- The surface of a needle gripper that rests on the bread. Needles come out through it, and it pushes the slice off when they go back.
- Datum: centre of the contact surface, z up, x along the needle rows.
- Needles: two rows of nine at 10 mm pitch, 1 mm thick and up to 2 mm wide. They swing on a 27 mm radius about lines at y = ±36.5 mm, z = 19 mm.
- Supports: two upright plates at x = ±40 mm, 6 mm thick, with side faces at y = ±40.5 mm and M4 threads at z = 24.5 mm.
- Moving parts inside come down to z = 5 mm at the centre. A skirt above ends at z = 32.5 mm.
- Load: 100 N upward on the contact surface.
- Direct food contact; it comes off at every wash with hand tools.
- Yearly need: 300.

The part is washed at every clean, so it should be one light piece without seams. I fold it from 1 mm 304 sheet with four bends and polish it.

A flat face 50 mm wide and 90 mm long meets the bread. Its sides rise at 45° to four upright tabs, each held by one M4 screw in a 4.3 mm hole. The tabs end at z = 29 mm, below the skirt. Arched windows between them open the sides for rinsing and leave each tab 16 mm wide. If all four share the load, a tab takes 25 N at 15.5 mm, roughly 25 x 15.5 / 2.67 = 145 MPa at its fold, still to be tested.

The needles' arcs cross the sheet between 16.4 and 17.3 mm from the centre, so the hole rows lie at 17 mm. The holes are 5 mm. This gives the needles more than 0.7 mm of clearance through the whole swing, and leaves enough face between the holes to strip the crumb.

The part in FreeCAD (millimetres):

```python
"""Stripper."""

import FreeCAD as App
import Part
from FreeCAD import Vector
from math import radians, tan

M4_CLOSE = 4.3
LENGTH = 90
END_X = 40
PIVOT_Y = 36.5
LOBE_R = 4
END_HALF = PIVOT_Y + LOBE_R
STRIP_T, STRIP_BEND_R, STRIP_SLOPE = 1, 1.5, 45
FACE_HALF = 26
STRIP_HALF = END_HALF + STRIP_T
KNEE_Z = (STRIP_HALF - FACE_HALF) * tan(radians(STRIP_SLOPE))
TAB_TOP_Z, TAB_CHAMFER, TAB_SCREW_Z = 29, 3, 24.5
WINDOW_HALF, WINDOW_DROP, WINDOW_ARCH = 29, 2.5, 6  # drop and arch run down the slope from the knee
NEEDLES, NEEDLE_PITCH, ROW_Y, NEEDLE_HOLE_D = 9, 10, 17, 5


def trough(half, knee_z, face_half, face_z, bend_r):
    """Solid prism along X with its four lower edges rounded."""
    points = [(-half, TAB_TOP_Z), (-half, knee_z), (-face_half, face_z), (face_half, face_z), (half, knee_z), (half, TAB_TOP_Z)]
    profile = Part.makePolygon([Vector(-LENGTH / 2, y, z) for y, z in points + points[:1]])
    prism = Part.Face(profile).extrude(Vector(LENGTH, 0, 0))
    bends = [e for e in prism.Edges if abs(e.CenterOfMass.x) < 1e-4 and e.CenterOfMass.z < TAB_TOP_Z - 1e-4]
    return prism.makeFillet(bend_r, bends)


outer = trough(STRIP_HALF, KNEE_Z, FACE_HALF, 0, STRIP_BEND_R + STRIP_T)
inner = trough(
    END_HALF,
    KNEE_Z + STRIP_T * tan(radians((90 - STRIP_SLOPE) / 2)),
    FACE_HALF - STRIP_T * tan(radians(STRIP_SLOPE / 2)),
    STRIP_T,
    STRIP_BEND_R,
)
stripper = outer.cut(inner)

# arched windows between the tabs
depth = TAB_TOP_Z - KNEE_Z
left = Vector(-WINDOW_HALF, -WINDOW_DROP, -depth)
right = Vector(WINDOW_HALF, -WINDOW_DROP, -depth)
arch = Part.Arc(left, Vector(0, -WINDOW_DROP - WINDOW_ARCH, -depth), right).toShape()
sides = Part.makePolygon([right, Vector(WINDOW_HALF, TAB_TOP_Z, -depth), Vector(-WINDOW_HALF, TAB_TOP_Z, -depth), left])
window = Part.Face(Part.Wire([arch] + sides.Edges)).extrude(Vector(0, 0, 2 * depth))
window.Placement = App.Placement(Vector(0, STRIP_HALF, KNEE_Z), App.Rotation(Vector(1, 0, 0), STRIP_SLOPE))
for angle in (0, 180):
    stripper = stripper.cut(window.rotated(Vector(0, 0, 0), Vector(0, 0, 1), angle))

tab_corners = [e for e in stripper.Edges if abs(e.CenterOfMass.z - TAB_TOP_Z) < 1e-4 and abs(e.Length - STRIP_T) < 1e-4]
stripper = stripper.makeChamfer(TAB_CHAMFER, tab_corners)

holes = []
for x in (-END_X, END_X):
    holes.append(Part.makeCylinder(M4_CLOSE / 2, 2 * STRIP_HALF + 2, Vector(x, -STRIP_HALF - 1, TAB_SCREW_Z), Vector(0, 1, 0)))
for i in range(NEEDLES):
    x = (i - (NEEDLES - 1) / 2) * NEEDLE_PITCH
    for y in (-ROW_Y, ROW_Y):
        holes.append(Part.makeCylinder(NEEDLE_HOLE_D / 2, STRIP_T + 2, Vector(x, y, -1)))
stripper = stripper.cut(holes)

result = stripper
Part.show(result)
```
